We need the first gear of a valve actuator's train, which sits on a small motor giving 2.5 mNm at about 1,960 rpm in both directions, greased, at 0 to 50 °C; 50,000 a year. Measured down from the motor's mounting face, its 2 mm shaft ends at 12 mm and has a flat, 0.7 mm from the axis, over the last 6 mm; a fixed stud stands on the same axis at 13.1 mm, and a plate takes up the first 3 mm. The gear drives a wheel of 50 teeth (module 0.5, 20°, profile shift -0.3) at 16 mm centres, whose teeth lie between 7.8 and 10.3 mm and slide 4 mm further down when the train is released, but must stay in mesh.

The centres fix the tooth count: 2 × 16 / 0.5 - 50 = 14. A profile shift of +0.3 matches the wheel's -0.3 and prevents undercut, which 14 teeth would show below (17 - 14) / 17 = 0.18.

The tooth force is only 2.5 / 3.5 = 0.7 N, so moulded acetal is enough and needs no gear cutting.

The teeth are 6.5 mm long and reach from 6.1 to 12.6 mm below the motor's face. The wheel's upper edge drops to 11.8 mm, so 0.8 mm stays in mesh. The section is the same all the way, which lets the wheel slide along it.

The bore is 1.94 mm for a light press on the 2 mm shaft. Acetal relaxes, so a flat in the bore carries the torque. The stud, 0.5 mm below, keeps the pinion on the shaft if the press lets go.

CAD program (CadQuery, mm):

```python
"""Motor pinion. Z points up to the motor; z = 0 is the pinion's lower end, 12.6 mm below the motor's mounting face."""

from math import acos, cos, pi, radians, sin, tan
import cadquery as cq

PINION_WIDTH = 6.5
SHIFT, BACKLASH = 0.3, 0.18  # in modules
MODULE, COUNT, BEARING = 0.5, 14, 170
BORE, FLAT = 1.94, 0.7


def teeth(module, count, shift, phase, z0, z1):
    """Spur teeth of 20 degrees; one points along phase. Each flank is an arc through three points of the involute"""
    pitch, pressure = module * count / 2, radians(20)
    base, root, tip = pitch * cos(pressure), pitch + module * (shift - 1.3), pitch + module * (shift + 1)
    foot = max(base, root + 0.2 * module)
    middle = (foot + tip) / 2

    def point(radius, tooth, side, flare=0):
        roll = acos(min(base / radius, 1))
        half = (pi / 2 + 2 * shift * tan(pressure) - BACKLASH / 2) / count + tan(pressure) - pressure - tan(roll) + roll
        angle = radians(phase + 360 * tooth / count) + side * (half + flare / radius)
        return radius * cos(angle), radius * sin(angle)

    profile = cq.Workplane("XY", origin=(0, 0, z0)).moveTo(*point(root, 0, -1, 0.1 * module))
    for k in range(count):
        profile = (
            profile.lineTo(*point(foot, k, -1))
            .threePointArc(point(middle, k, -1), point(tip, k, -1))
            .lineTo(*point(tip, k, 1))
            .threePointArc(point(middle, k, 1), point(foot, k, 1))
            .lineTo(*point(root, k, 1, 0.1 * module))
            .lineTo(*point(root, k + 1, -1, 0.1 * module))
        )
    return profile.close().extrude(z1 - z0)


pinion = teeth(MODULE, COUNT, SHIFT, BEARING + 180 + 180 / COUNT, 0, PINION_WIDTH)

# D-shaped bore
half_flat = ((BORE / 2) ** 2 - FLAT**2) ** 0.5
bore = (
    cq.Workplane("XY")
    .moveTo(FLAT, half_flat)
    .threePointArc((-BORE / 2, 0), (FLAT, -half_flat))
    .close()
    .extrude(PINION_WIDTH)
)

result = pinion.cut(bore)
```
